A robot's rear calf cover is a formed ABS shell, 3 mm thick, without any fixing points of its own. This piece gives it its lower pair. Datum: column axis and floor; y to the rear.

- Two hexagon stays, 7 mm across flats, end at x = ±42, y = 70, z = 305, with M4 threads 10 mm deep. M4 cap screws come from behind, through 9 mm holes in the shell.
- The shell's outside follows |x/a|^2.5 + |y/b|^2.5 = 1, with a = 77, b = 75 at z = 272 and a = 95, b = 88 at z = 308. Its sides draw in by 3° from y = 0 rearward.
- The cover must come off and go back on many times.
- Someone may pull at it with 50 N.
- Not visible; dry.
- 60 a year.

The shell is curved and slants at this height, while the stays end square. The piece has to turn one into the other, so its back follows the shell's inside less a 0.2 mm glue line. Printed PA12 gives that surface directly, and needs no paint here.

Two posts, 14 mm across, reach from the stays to the shell. Each has a 4.5 mm hole and a 9 mm pocket that leaves 3 mm of nylon under the screw's head. The screw threads into the metal stay, so repeated opening wears no plastic.

A rib, 8 mm high, ties the posts together. It fixes their spacing while the glue sets and adds most of the bond: 70 × 8 = 560 mm², against about 90 under each post. The rib starts 4 mm ahead of the stays' ends, so its ends are hollowed to a 10 mm round that clears them.

The part in build123d (millimetres):

```python
"""Low calf back boss."""

import math
from bisect import bisect
from functools import cache
from itertools import accumulate
from build123d import *

def polar(radius, degrees, x=0, y=0):
    return x + radius * math.cos(math.radians(degrees)), y + radius * math.sin(math.radians(degrees))


QUARTER, PANEL = 12, 5  # points to a quarter of a section, and to half a front panel
DRAFT = 3  # of formed shells, from their parting
PAST = 15  # formed skins run on so far beyond the parting, where they are trimmed
SHEET_WALL = 3
BOND = 0.2  # glue line


def row(z, half, front, back, n=2.5, x=0, y=0, tilt=0, crease=0, sag=0):
    """One level of a body: half its width, its depth before and behind (x, y), fullness n, rise to the back, and a front panel out to a crease that lies sag behind the front."""
    return z, half, front, back, n, x, y, tilt, crease, sag


CALF = (row(243, 68, 68, 68), row(272, 77, 75, 75), row(308, 95, 84, 88), row(358, 111, 94, 101), row(419, 119, 98, 106, 2.7), row(456, 115, 94, 100, 3), row(478, 103, 86, 88, 3.2), row(498, 84, 72, 72, 3.2))
KNEE_Z = 506
CLEAR = {2: 2.4, 2.5: 2.9, 3: 3.4, 4: 4.5, 5: 5.5, 6: 6.6, 8: 9}
INSERT = (5, 8)  # brass, M4: its hole and its length
SPINE = 60
BRACKET_T, BOSS_X, BOSS_D = 3, 42, 14
LEG_STAY = 100
CHEST_STAY = 120
BOSS_Z = {"calf": (305, 452), "knee": (KNEE_Z,), "hip": (585, 682), "chest": (990, 1198)}
FRAME_Y = 62
CHEST_BOSS_X = 101
CUT, KEEP = Mode.SUBTRACT, Mode.INTERSECT
TOP = Plane.XY
FRONT = Plane((0, 0, 0), (1, 0, 0), (0, -1, 0))  # x across, z up; extrudes forward


def rounded(points):
    """The face within corners (x, y) or (x, y, radius)."""
    runs = []
    for a, b, c in zip(points[-1:] + points[:-1], points, points[1:] + points[:1]):
        tip, radius = Vector(b[0], b[1]), b[2] if len(b) > 2 else 0
        u, v = [(Vector(p[0], p[1]) - tip).normalized() for p in (a, c)]
        half = math.radians(u.get_angle(v)) / 2
        reach = radius / math.tan(half)
        runs.append([tip + u * reach, tip + (u + v).normalized() * (radius / math.sin(half) - radius), tip + v * reach] if radius else [tip])
    arcs = [Edge.make_three_point_arc(*run) for run in runs if len(run) > 1]
    lines = [Edge.make_line(p[-1], q[0]) for p, q in zip(runs, runs[1:] + runs[:1]) if (p[-1] - q[0]).length > 1e-6]
    face = Face(Wire(arcs + lines))
    return face if face.normal_at().Z > 0 else -face


def oblong(width, height, radius=0, x=0, y=0):
    return rounded([(x + i * width / 2, y + j * height / 2, radius) for i, j in ((1, -1), (1, 1), (-1, 1), (-1, -1))])


def prism(face, start, end, plane=TOP):
    """The face, laid on the plane and drawn out between two levels."""
    return Solid.extrude(plane.offset(start) * face, plane.z_dir * (end - start))


def rods(d, spots, start, end, plane=TOP):
    """Cylinders at the spots of a plane, between two levels: bosses to add, or holes to cut."""
    return [Solid.make_cylinder(d / 2, abs(end - start), Plane(plane.from_local_coords((*spot, min(start, end))), plane.x_dir, plane.z_dir)) for spot in spots]


def largest(builder):
    return max(builder.solids(), key=lambda solid: solid.volume)


@cache
def levels(rows, step):
    """Rows at even steps, on curves that pass through the given ones and never overshoot them."""
    runs = [math.hypot(b[0] - a[0], max(abs(b[i] - a[i]) for i in (1, 2, 3))) for a, b in zip(rows, rows[1:])]
    rates = [[(v - u) / h for u, v in zip(a, b)] for a, b, h in zip(rows, rows[1:], runs)]
    slopes = [rates[0], *([2 * p * q / (p + q) if p * q > 0 else 0 for p, q in zip(a, b)] for a, b in zip(rates, rates[1:])), rates[-1]]
    starts, out = [0, *accumulate(runs)], []
    count = min(max(round(starts[-1] / step), 5), 36)
    for i in range(count + 1):
        k = min(bisect(starts, s := i * starts[-1] / count) - 1, len(runs) - 1)
        t, h = (s - starts[k]) / runs[k], runs[k]
        out.append([(1 + 2 * t) * (1 - t) ** 2 * a + t * (1 - t) ** 2 * h * p + t * t * (3 - 2 * t) * b + t * t * (t - 1) * h * q for a, b, p, q in zip(rows[k], rows[k + 1], slopes[k], slopes[k + 1])])
    return out


def quarter(half, depth, n, count, lean=0.0, end=90):
    """Points on a quarter of a rounded section, from its side toward its middle."""
    ways = [polar(1, end * k / count) for k in range(count + 1)]
    return [((half - lean * depth * s / r) * c / r, depth * s / r) for c, s in ways for r in [(abs(c) ** n + abs(s) ** n) ** (1 / n)]]


def section(level, side):
    """Points round one level, anticlockwise: all of it, or with draft its front (side -1) or back (1) half."""
    z, half, front, back, n, x, y, tilt, crease, sag = level
    lean = math.tan(math.radians(DRAFT)) * abs(side)
    rear = quarter(half, back, n, QUARTER, lean)
    if crease:
        share = crease / (half - lean * (front - sag))
        reach = (1 - share ** n) ** (1 / n)
        fore = quarter(half, (front - sag) / reach, n, QUARTER - PANEL, lean, math.degrees(math.atan2(reach, share)))
        fore += [(crease * k / PANEL, front - sag * (k / PANEL) ** 2) for k in range(PANEL - 1, -1, -1)]
    else:
        fore = quarter(half, front, n, QUARTER, lean)
    if side:
        arc = [(half + lean * PAST, -PAST), *(rear if side > 0 else fore)]
        points = [(side * u, side * v) for u, v in arc + [(-u, v) for u, v in arc[-2::-1]]]
    else:
        arc = [(u, -v) for u, v in fore[::-1]] + rear[1:]
        points = arc + [(-u, v) for u, v in arc[-2:0:-1]]
    return [Vector(x + u, y + v, z + tilt * v) for u, v in points]


def wire_through(points, side, creased):
    if not side:
        return Wire([Edge.make_spline(points, periodic=True, parameters=list(range(len(points) + 1)))])
    middle = len(points) // 2
    breaks = [0, middle - PANEL, middle + PANEL, 2 * middle] if creased and side < 0 else [0, 2 * middle]
    runs = [points[a:b + 1] for a, b in zip(breaks, breaks[1:])]
    steps = lambda run: [0, *accumulate(PAST / 12 if points[0] in (p, q) or points[-1] in (p, q) else 1 for p, q in zip(run, run[1:]))]
    return Wire([*[Edge.make_spline(run, parameters=steps(run)) for run in runs], Edge.make_line(points[-1], points[0])])


@cache
def body(rows, wall=0.0, side=0, shut=(False, False), step=12):
    """The smooth solid through the rows; with wall, all that lies so far inside it (outside, if negative). It stops a wall short of a shut end, and runs on past an open one."""
    grid = [section(level, side) for level in levels(rows, step)]
    if wall:
        rings = []
        for i, ring in enumerate(grid):
            below, above = grid[max(i - 1, 0)], grid[min(i + 1, len(grid) - 1)]
            ways = [(q - p).normalized() for p, q in zip(ring, ring[1:] + ring[:1])]
            ways = [ways[0], *ways[:-1], ways[-2]] if side else [ways[-1], *ways]
            rings.append([p - (ways[j] + ways[j + 1]).cross(above[j] - below[j]).normalized() * wall for j, p in enumerate(ring)])
        for end, way, closed in ((0, 1, shut[0]), (-1, -1, shut[1])):
            level = grid[end][0].Z + way * (wall if closed else -0.5)
            rings[end] = [Vector(p.X, p.Y, level) if closed else p + (q - p) * ((level - p.Z) / (q.Z - p.Z)) for p, q in zip(rings[end], rings[end + way])]
        grid = rings
    return Solid.make_loft([wire_through(ring, side, rows[0][8]) for ring in grid])


def boss_spots(part, levels=None):
    x = CHEST_BOSS_X if part == "chest" else BOSS_X
    return [(s * x, z) for z in levels or BOSS_Z[part] for s in (1, -1)]


def lining(rows, side):
    """The room inside a formed shell, less the glue line."""
    return body(rows, SHEET_WALL + BOND, side)


def boss_seat(part, side):
    """Where a front shell's post meets the bracket, and a back shell's the stay."""
    frame, stay = (FRAME_Y, CHEST_STAY) if part == "chest" else (SPINE / 2, LEG_STAY)
    return frame + BRACKET_T if side < 0 else frame - stay


def boss_holes(spots, seat, side):
    if side < 0:
        return rods(INSERT[0], spots, seat, seat + INSERT[1] + 1, FRONT)
    return [*rods(10, spots, seat, 0, FRONT), *rods(CLEAR[4], spots, seat, -200, FRONT), *rods(9, spots, seat - 3, -200, FRONT)]


rows = CALF
part = "calf"
side = 1
z = BOSS_Z["calf"][0]

spots, seat = boss_spots(part, [z]), boss_seat(part, side)
level = min(rows, key=lambda r: abs(r[0] - z))
tie = 62 if part == "chest" else max(level[2 if side < 0 else 3] - 22, 50)
with BuildPart() as boss:
    add(prism(oblong(2 * spots[0][0], 8, 0, 0, z), -side * tie, -side * 200, FRONT))
    if part == "chest":
        add(body(rows, SHEET_WALL + 8, side), mode=CUT)  # a low rib, which lets cables and air pass
    add(rods(BOSS_D, spots, seat, -side * 200, FRONT))
    add(lining(rows, side), mode=KEEP)
    add(boss_holes(spots, seat, side), mode=CUT)

result = largest(boss)
```
